- Lies against the outer side of the shin just below the knee, takes the leg strap and closes the knee pivot from inside.
- Datum: knee axis, Y up, Z outward.
- Outer link: rests on this part at z 0.3. Its outline is a 34 mm ring running into a tongue 28 mm wide that ends at y −55.
- The link's hollow journal ends in a spigot 23.2 mm across and 2 mm long, with a 21 mm bore that stays open.
- The link's window, 10 mm wide from y −17.5 to −35, stays open through this part too.
- Knee washer: 33 mm across and 0.5 mm thick, runs on the outer face of this part's ring with 0.2 mm of end play.
- Two 2.9 mm tapping screws from the body's side at x ±5.5, y −43.
- Strap: 25 mm webbing, 1.5 mm thick, centred at y −38, looped at both ends.
- 55 N fore and aft, through trousers or on skin.
- Sweat, and wiping between users.
- 6,000 a year.

The plate has to wrap a shin and give a little, so it is plain polyamide, moulded 2.5 mm thick.

Two wings bend inward on a 26 mm radius through 50°, then run straight. The shin is held from front and back, where the 55 N acts. Each wing widens from 26 mm at the root to 42 mm and ends in round corners that don't dig in. A slot 27 mm high passes the 25 mm webbing, and the strap loops round the bar outside it. Wedges of the mould's cavity form the slots, so the tool needs no slides for them.

The middle follows the link's outline and closes the pivot. A 23.5 mm recess, 2.1 mm deep, takes the spigot, so the plate is centred before the screws go in. On the body's side ribs 3 mm high and about 1.4 mm thick run round the ring and down the tongue. They stiffen the flat part without a thick wall.

Left bare, these ribs would lie against the leg. A round shin 100 mm across would meet them while the wings' ends were still 3.6 mm off. The strap would then pull 1.4 mm edges against the head of the fibula, where a nerve runs close under the skin, and the open pockets would hold sweat and couldn't be wiped clean. So a 4 mm pad of firm closed-cell foam with a smooth skin is glued over the ribs and screw heads, cut out only for the bore and the window. It goes on after the screws, and is replaced whenever the knee is opened.

That pad alone would leave the wings' ends 6.2 mm off, and the strap's pull still over the nerve. Between the tongue and the slots the wings would then be 7 to 10 mm off the shin. Each has a 12 mm pad of the same foam glued there, short of the slot. That is 2 to 5 mm more than the gap, so the wings meet the shin first and take the pull in front of the nerve and behind it. These two pads are moulded to the bend, because flat sheet this thick would crease in a hollow of 25 mm radius. All three pads are pieces of their own, and the program builds the plate without them.

Square upper and lower edges on the wings' body side could dig in. There they are inner corners of the mould's cavity, which is finished along the wings with a 2 mm ball cutter, and that leaves them a 1 mm radius. The ribs' grooves are too narrow for this cutter, and are eroded. The program draws them square and notes the cutter. The pockets' walls and the slots' ends open toward the body at 1°, because without draft they would drag on the steel.

CAD program (build123d, mm):

```python
"""Leg plate. The ribbed inner cheek of the knee, with two wings that lie round the shin and take the strap."""

from math import cos, radians, sin, tan
from build123d import *

DRAFT = 1
SLIP_PLAY = 0.1
TAPPING_CLEAR = 3.2
HUB_LOW = 1
RING_D = 34
RING_BORE = 21
JOURNAL_PLAY = 0.3
JOURNAL_SPIGOT_D = 23.2
JOURNAL_SPIGOT_L = 2
KNEE_WASHER_T = 0.5
KNEE_END_PLAY = 0.2
PLATE_Z = HUB_LOW - KNEE_WASHER_T - KNEE_END_PLAY
LINK_W = 28
LINK_L = 55
LINK_WALL = 2
LINK_BLEND_R = 12
WINDOW_W, WINDOW_FROM, WINDOW_TO, WINDOW_R = 10, 17.5, 35, 1.5
LINK_SCREW_X = 5.5
LINK_SCREW_Y = 43
PLATE_T, PLATE_RIB_H, PLATE_RIB_T, RING_RIBS = 2.5, 3, 1.4, 12
STRAP_DROP = 38
WING_FLAT, WING_R, WING_ANGLE, WING_TIP = 14, 26, 50, 15
WING_H, WING_WAIST, WING_BLEND_R, WING_CORNER = 42, 26, 13, 10
WING_BAR, WING_SLOT, WING_SLOT_H = 6, 4.5, 27


def polar(r, angle):
    return Vector(r * cos(radians(angle)), r * sin(radians(angle)))


def arc_points(arc, left=0):
    """Start, middle and end of an arc (x, y, r, heading, turn), moved to its left."""
    x, y, r, heading, turn = arc
    return [Vector(x, y) + polar(r - left, heading + turn * k / 2 - 90) for k in range(3)]


def path_ends(path, left=0):
    """Both ends of a path (lead, arcs, tail), each with the heading that points out of it."""
    lead, arcs, tail = path
    back, on = arcs[0][3] + 180, arcs[-1][3] + arcs[-1][4]
    return (arc_points(arcs[0], left)[0] + polar(lead, back), back), (arc_points(arcs[-1], left)[2] + polar(tail, on), on)


def strip(path, thickness, left=0):
    """A band along a path, its middle moved to the left."""
    with BuildSketch(mode=Mode.PRIVATE) as sketch:
        with BuildLine():
            corners = []
            for side in (left - thickness / 2, left + thickness / 2):
                (at, _), (end, _) = path_ends(path, side)
                corners.append((at, end))
                for arc in path[1]:
                    points = arc_points(arc, side)
                    Line(at, points[0])
                    ThreePointArc(*points)
                    at = points[2]
                Line(at, end)
            for a, b in zip(*corners):
                Line(a, b)
        make_face()
    return sketch.sketch


def turned(profile):
    """A piece of revolution about Z through (diameter, z)."""
    with BuildPart(mode=Mode.PRIVATE) as piece:
        with BuildSketch(Plane.XZ):
            Polygon(*[(d / 2, z) for d, z in profile], align=None)
        revolve(axis=Axis.Z)
    return piece.part


def drafted(height, draft=DRAFT):
    return height * tan(radians(draft))


LINK_SCREW_SPOTS = [(k * LINK_SCREW_X, -LINK_SCREW_Y) for k in (1, -1)]


def link_outline():
    with BuildSketch(mode=Mode.PRIVATE) as sketch:
        Circle(RING_D / 2)
        with Locations((0, (LINK_W / 2 - LINK_L) / 2)):
            SlotCenterToCenter(LINK_L - LINK_W / 2, LINK_W, rotation=90)
        fillet([v for v in sketch.vertices() if abs(abs(v.X) - LINK_W / 2) < 0.01 and v.Y > -RING_D / 2], LINK_BLEND_R)
    return sketch.sketch


def link_window(grow=0):
    with BuildSketch(mode=Mode.PRIVATE) as sketch:
        with Locations((0, -(WINDOW_FROM + WINDOW_TO) / 2)):
            RectangleRounded(WINDOW_W + 2 * grow, WINDOW_TO - WINDOW_FROM + 2 * grow, WINDOW_R + grow)
    return sketch.sketch


WING_CENTRE = Vector(WING_FLAT, PLATE_Z - PLATE_T / 2 - WING_R)


def wing_point(along, out=0):
    """A place on the straight end of the +X wing, as (X, Z): along it from the bend, and outward from its middle."""
    return WING_CENTRE + polar(WING_R + out, 90 - WING_ANGLE) + polar(along, -WING_ANGLE)


WING_BAR_FROM = WING_TIP - WING_BAR + PLATE_T / 2

back, reach = PLATE_Z - PLATE_T, wing_point(WING_TIP - PLATE_T / 2).X + PLATE_T / 2
across = Plane.XZ.offset(STRAP_DROP)
with BuildPart() as plate:
    with BuildSketch(across):
        add(strip((PLATE_RIB_T, [(WING_CENTRE.X, WING_CENTRE.Y, -WING_R, 0, -WING_ANGLE)], WING_TIP - PLATE_T / 2), PLATE_T))
        with Locations(wing_point(WING_TIP - PLATE_T / 2)):
            Circle(PLATE_T / 2)
    extrude(amount=WING_H, both=True)
    with BuildPart(mode=Mode.SUBTRACT):  # the strap's slot, whose drafted ends open toward the body
        with BuildSketch(across):
            with Locations(Pos(wing_point(WING_BAR_FROM)) * Rot(0, 0, -WING_ANGLE)):
                Rectangle(WING_SLOT + PLATE_T / 2, 2 * PLATE_T, align=(Align.MAX, Align.CENTER))
                Circle(PLATE_T / 2, mode=Mode.SUBTRACT)
        extrude(amount=WING_H / 2, both=True)
        end, wide = WING_SLOT_H / 2, WING_SLOT_H / 2 + drafted(WING_TIP)
        with BuildSketch(Plane.YZ):
            with Locations((-STRAP_DROP, wing_point(0).Y)):
                Polygon((-end, 0), (-wide, -WING_TIP), (wide, -WING_TIP), (end, 0), align=None)
        extrude(amount=2 * reach, mode=Mode.INTERSECT)
    with BuildSketch(Plane.XY.offset(PLATE_Z + 1)) as outline:
        with Locations((0, -STRAP_DROP)):
            Polygon((0, -WING_WAIST / 2), (WING_FLAT, -WING_WAIST / 2), (2 * WING_FLAT, -WING_H / 2), (reach + 2, -WING_H / 2),
                    (reach + 2, WING_H / 2), (2 * WING_FLAT, WING_H / 2), (WING_FLAT, WING_WAIST / 2), (0, WING_WAIST / 2), align=None)
        fillet(outline.vertices().group_by(Axis.X)[-1], WING_CORNER)
        fillet(outline.vertices().filter_by_position(Axis.X, WING_FLAT + 1, 2 * WING_FLAT + 1), WING_BLEND_R)
    # along the wings the cavity is finished with a 2 mm ball cutter, which leaves a 1 mm radius on their edges on the body's side
    extrude(amount=-WING_H, taper=DRAFT, mode=Mode.INTERSECT)
    mirror(about=Plane.YZ)
    with BuildSketch(Plane.XY.offset(PLATE_Z)):
        add(link_outline())
    extrude(amount=-PLATE_T - PLATE_RIB_H, taper=DRAFT)
    # pockets between the rim, the ring's spokes and the cross of ribs, drafted from the ribs' edges to the floor
    with BuildSketch(Plane.XY.offset(back - PLATE_RIB_H), mode=Mode.PRIVATE) as pockets:
        add(link_outline())
        offset(amount=-PLATE_RIB_T, mode=Mode.REPLACE)
        Circle(RING_D / 2, mode=Mode.SUBTRACT)
        add(link_window(PLATE_RIB_T), mode=Mode.SUBTRACT)
        with Locations((0, -WINDOW_TO - PLATE_RIB_T / 2), (0, -WINDOW_FROM - WINDOW_R - PLATE_RIB_T)):
            Rectangle(LINK_W, PLATE_RIB_T, mode=Mode.SUBTRACT)
        Rectangle(PLATE_RIB_T, 2 * LINK_L, mode=Mode.SUBTRACT)
    extrude(pockets.sketch, amount=PLATE_RIB_H, taper=DRAFT, mode=Mode.SUBTRACT)
    with BuildSketch(Plane.XY.offset(back - PLATE_RIB_H)):
        Circle(RING_D / 2 - PLATE_RIB_T)
        Circle(RING_BORE / 2 + LINK_WALL, mode=Mode.SUBTRACT)
        with PolarLocations(RING_D / 2, RING_RIBS):
            Rectangle(RING_D / 2, PLATE_RIB_T, mode=Mode.SUBTRACT)
    extrude(amount=PLATE_RIB_H, taper=DRAFT, mode=Mode.SUBTRACT)
    seat, low = PLATE_Z - JOURNAL_SPIGOT_L - SLIP_PLAY, back - PLATE_RIB_H
    add(turned([(0, PLATE_Z), (JOURNAL_SPIGOT_D + JOURNAL_PLAY, PLATE_Z), (JOURNAL_SPIGOT_D + JOURNAL_PLAY, seat), (RING_BORE, seat),
                (RING_BORE + 2 * drafted(seat - low), low), (0, low)]), mode=Mode.SUBTRACT)
    with BuildSketch(Plane.XY.offset(PLATE_Z)):
        add(link_window())
    extrude(amount=low - PLATE_Z, taper=-DRAFT, mode=Mode.SUBTRACT)
    with Locations(*[(x, y, PLATE_Z) for x, y in LINK_SCREW_SPOTS]):
        Hole(TAPPING_CLEAR / 2, PLATE_T)

# foam pads are glued on after the screws: 4 mm over the ribs, 12 mm in each wing between tongue and slot
result = plate.part
```
